The toggle lever of a battery wall light needs a surround that holds its pivot and stops its swing. Heights are from the circuit board it stands on, which has 1.5 mm holes at (7.3, 9.2) and (-7.3, -9.2). The lever turns about X at 10.5 mm on 3 mm pins, 15.4 mm over their ends, with 5 mm shoulders 12.3 mm apart. Its paddle is 9.4 mm wide and 6.6 mm thick at the axis, tapers 3 degrees a side, and leans 40 degrees each way; its hub reaches 9 mm. Posts support the pins from below. Screw bosses for 2.2 mm screws end at 3.7 mm, at x = ±10.6, and LED boards lie over them at 7.8 mm. The lamp's face, at 15.5 mm, has a 15.9 x 22.9 mm opening. A knock puts about 130 N on the stop and 105 N sideways on the pins. Yearly need is 300,000.

Stop and pin seats belong in one piece, because the sideways forces of a knock then balance inside it. It is moulded in white ABS with 1.5 mm walls.

The tower measures 15.5 x 22.5 mm at the top and ends 1 mm above the lamp's face. Its slot is 10.4 mm wide and 17.4 mm long. The slot's ends are bevelled at 37 degrees, the angle of the leaning paddle's flank, so the paddle lands on a face and not on an edge.

The 3.2 mm pin seats open downward. The lever goes in from below, the posts then close the seats, and the mould needs no slides.

Two ears, 1.8 mm thick, take the screws, with gussets on both sides of each; the screw heads stay 0.5 mm below the LED boards. Arches leave four feet that hold the board down, and two tapered spigots enter its holes to line it up with the pivot.

The part in CadQuery (millimetres):

```python
"""Collar."""

from math import cos, radians, sin, tan
import cadquery as cq

LENGTH = 114
EDGE_R = 0.5
FINE_R = 0.3
FLOOR = 1.5
RIB = 1
DRAFT = 1
FIT = 0.1
PLAY = 0.2
CLEAR = 2.4
COLLAR_W, COLLAR_L, COLLAR_R, COLLAR_TOP, SLOT_W = 15.5, 22.5, 1, 21, 10.4
PIVOT_Z, LEAN = 15, 40
PADDLE_L = 20.5
TIP_T = 4.5
TAPER = 3
ROOT_T = TIP_T + 2 * PADDLE_L * tan(radians(TAPER))
SLOT_L = (ROOT_T * cos(radians(TAPER)) + 2 * (COLLAR_TOP - PIVOT_Z) * sin(radians(LEAN - TAPER))) / cos(radians(LEAN - TAPER))
SEAT_D = 3.2
STOP_H = 0.6
EAR_X, EAR_Z, EAR_T, EARS, GUSSET_Y, GUSSET_H = 10.6, 8.2, 1.8, (27, 16, 2.5), 3.4, 1.8
ARCH_W = 13
ARCH_H = 4.5
BOARD_T = 1
BOARD_Z = 3.5
SPIGOT_X, SPIGOT_Y, SPIGOT_HOLE = 7.3, 9.2, 1.5  # the collar's spigots line the circuit board up with the pivot
BOARD_TOP = BOARD_Z + BOARD_T


def two(x, y):
    return [(x, y), (-x, -y)]


def block(w, l, r, z0, z1):
    """A drafted pad or pocket, w x l with corners r at z0, that narrows toward z1."""
    outline = cq.Sketch().rect(w, l).vertices().fillet(r).reset()
    return cq.Workplane("XY", origin=(0, 0, z0)).placeSketch(outline).extrude(z1 - z0, taper=DRAFT)


def collar_foot(by=0):
    """Width, length and corner radius of the collar where it stands on the board, so far inside its outline."""
    grow = 2 * ((COLLAR_TOP - BOARD_TOP) * tan(radians(DRAFT)) - by)
    return COLLAR_W + grow, COLLAR_L + grow, COLLAR_R


top, pivot, ear = COLLAR_TOP - BOARD_TOP, PIVOT_Z - BOARD_TOP, EAR_Z - BOARD_TOP
collar = block(*collar_foot(), 0, top).faces(">Z").edges().fillet(FINE_R)

# ears with a gusset on either side of each screw, and spigots into the board
gussets = (
    cq.Workplane("XY", origin=(0, 0, ear + EAR_T))
    .pushPoints(two(0, GUSSET_Y))
    .rect(EARS[0] - RIB, FLOOR)
    .extrude(GUSSET_H, taper=DRAFT)
)
screws = cq.Workplane("XY", origin=(0, 0, ear)).pushPoints(two(EAR_X, 0)).circle(CLEAR / 2).extrude(EAR_T)
spigots = (
    cq.Workplane("XY")
    .workplane(invert=True)  # faces down, with y reversed
    .pushPoints(two(SPIGOT_X, -SPIGOT_Y))
    .circle((SPIGOT_HOLE - FIT) / 2)
    .extrude(BOARD_T - PLAY, taper=15)
)
collar = collar.union(block(*EARS, ear, ear + EAR_T)).union(gussets).cut(screws).union(spigots)
collar = collar.cut(block(*collar_foot(FLOOR), 0, top - FLOOR).faces(">Z").edges().fillet(EDGE_R))

# slot
slot_l = SLOT_L - 2 * STOP_H * tan(radians(LEAN - TAPER))
collar = collar.cut(cq.Workplane("XY", origin=(0, 0, top - FLOOR)).rect(SLOT_W, slot_l).extrude(FLOOR))
# its ends are bevelled, so that the paddle stops on a face
bevel = (
    cq.Workplane("YZ")
    .polyline([(-SLOT_L / 2, top), (-slot_l / 2, top - STOP_H), (slot_l / 2, top - STOP_H), (SLOT_L / 2, top)])
    .close()
    .extrude(SLOT_W / 2, both=True)
)
collar = collar.cut(bevel)

# arches at the ends and under the ears leave four feet that hold the board down
collar = collar.cut(cq.Workplane("XY").rect(ARCH_W, LENGTH).extrude(ARCH_H, taper=DRAFT))
collar = collar.cut(block(*EARS, 0, ear))

# pin seats, open downward
seat_foot = SEAT_D / 2 + pivot * tan(radians(DRAFT))
seats = (
    cq.Workplane("YZ")
    .moveTo(-seat_foot, 0)
    .lineTo(-SEAT_D / 2, pivot)
    .threePointArc((0, pivot + SEAT_D / 2), (SEAT_D / 2, pivot))
    .lineTo(seat_foot, 0)
    .close()
    .extrude(EAR_X, both=True)
    .intersect(block(*collar_foot(), 0, top))
)
collar = collar.cut(seats)

result = collar
```
